- Job: a straight track for one side of a target carriage. Its rollers are nylon, 32 mm across and 12 wide.
- Datum: x from the track's inner side face outward, z from its top face, y from the rail's drive end.
- Load rollers run on top, centred at x 18. Side rollers press on the inner face, centred at z -7. Under rollers run beneath the load rollers' track, centred at x 22, and are set to touch.
- Roller centres reach from y 148 to y 1976. The drive fills the room up to y 130; an end plate at y 2000 can be welded to.
- Six supports, the first at y 185 and then every 325 mm, can grip it between z -16 and z -30.
- Load: up to 420 N down on each of two load rollers, 180 mm apart, or 360 N up on each of two under rollers.
- Wet and gritty. 400 a year.

Two level roller paths and an upright one, plus a leg to weld to, describe a plain angle section. Bright S235 angle, 30 × 30 × 3, needs only a saw cut at each end.

The top flange reaches x 30, and the outermost roller tread ends at x 28. The hanging leg reaches z -30, the bottom of the supports.

Between supports the two load rollers give at most 420 N × 235² / (2 × 325) = 36 N m, about 55 MPa on a section modulus of 650 mm³. Nothing holds the angle sideways there, so it bends askew, and the leg's lower edge sees about a quarter more, 68 MPa. The flange's root is worse: an under roller stands 19 mm out from the leg, and if 30 mm of length carries it, 360 × 19 / (30 × 3² / 6) = 152 MPa. That is still below 235.

The length is 1,860 mm, from y 140 to the end plate, so the rollers stay on the track at both ends. The angle is powder coated with the rail, and the nylon runs on the coat.

CAD program (build123d, mm):

```python
"""Guide. x runs outward from the inner side face, y down from the top face, and z along the rail from the brief's y 140."""

from build123d import *

RAIL_L = 2000
GUIDE = 30
GUIDE_T = 3
GUIDE_Y = 140


def outline(plane, *corners):
    """A polygon; a third number at a corner is its radius."""
    with BuildSketch(plane) as sketch:
        Polygon(*[corner[:2] for corner in corners], align=None)
        for corner in corners:
            if len(corner) == 3:
                fillet(sketch.vertices().sort_by_distance((*corner[:2], 0))[0], corner[2])
    return sketch.sketch


with BuildPart() as guide:
    extrude(outline(Plane.XY, (0, 0), (GUIDE, 0), (GUIDE, GUIDE_T), (GUIDE_T, GUIDE_T), (GUIDE_T, GUIDE), (0, GUIDE)), RAIL_L - GUIDE_Y)

result = guide.part
```
